Dust falls into the gap between a carriage and the rail wall beside it. Close that gap along the carriage.

Datum: rail base z = 0, middle plane y = 0, carriage middle x = 0. The carriage's side is flat at y = 13 and 43 mm long. The rail's wall starts at y = 13.4, and its top is flat at z = 13 out to y = 17.5. The carriage slides at up to 190 mm/s.

A brass strip holds your part against the carriage. It is 0.5 mm thick, its inner face at y = 13.8, from z = 15 to 16.5. At both ends it bends inward round the carriage, within the 43 mm. Nothing else fixes the part, so it must not creep up or down under the strip.

It meets lithium grease and light dust, and its drag should be small. Two go in each module: 24,000 a year.

It has to spring lightly against a moving surface in grease, so I choose NBR, moulded to its profile in a shut mould.

The back lies flat on the carriage from z = 13.6 to 17. From there a lip slopes down and outward over the gap to the wall's top, so dust sheds away from it. The lip ends at y = 17.5, with a 1 mm land and a tip 0.9 mm thick. As moulded it reaches 0.25 mm below the wall's top. That deflection makes the pressure, and the slender lip keeps the drag low.

A groove in the outer side takes the brass strip, so the seal can't creep up or down. The groove's floor is 0.15 mm proud of the strip's inner face, and the strip squeezes the back onto the carriage. The part is 43 mm long. At each end the upper half is notched by 0.6 mm, where the strip turns the corner.

The model, in CadQuery:

```python
"""Side seal. Runs the whole length of the carriage."""

import cadquery as cq

LIP_PRESS, SEAL_PRESS = 0.25, 0.15  # rubber is drawn so far into what it presses: the lip into the rail; the groove's floor into the strip
RAIL_H = 13
BLOCK_L = 32
BLOCK_W = 26
CAP_T = 5.5
STRIP_T = 0.5
STRIP_Y = 13.8
STRIP_Z = (15, 16.5)
SEAT_PLAY = 0.2
LIP_Y, LIP_LAND, LIP_TIP_H, LIP_HEEL_Z, LIP_TOP = 17.5, 1, 0.9, 13.6, 17
CAP_END = BLOCK_L / 2 + CAP_T
LIP_Z = RAIL_H - LIP_PRESS
UP = (True, True, False)


def lip_outline():
    """The side seal's section: (y, z). The strip lies in its groove and presses it to the block."""
    back, groove, face = BLOCK_W / 2, STRIP_Y + SEAL_PRESS, STRIP_Y + STRIP_T
    return [(back, LIP_HEEL_Z), (LIP_Y - LIP_LAND, LIP_Z), (LIP_Y, LIP_Z), (LIP_Y, LIP_Z + LIP_TIP_H), (face, STRIP_Z[0]), (groove, STRIP_Z[0]),
            (groove, STRIP_Z[1]), (face, STRIP_Z[1]), (STRIP_Y, LIP_TOP), (back, LIP_TOP)]


seal = cq.Workplane("YZ").polyline(lip_outline()).close().extrude(CAP_END, both=True)

# notches for the strip's ears
notches = (
    cq.Workplane("XY", origin=(0, STRIP_Y, STRIP_Z[0] - SEAT_PLAY / 2))
    .pushPoints([(out * CAP_END, 0) for out in (-1, 1)])
    .box(2 * STRIP_T + SEAT_PLAY, LIP_Y, LIP_TOP, centered=UP)
)

result = seal.cut(notches)
```
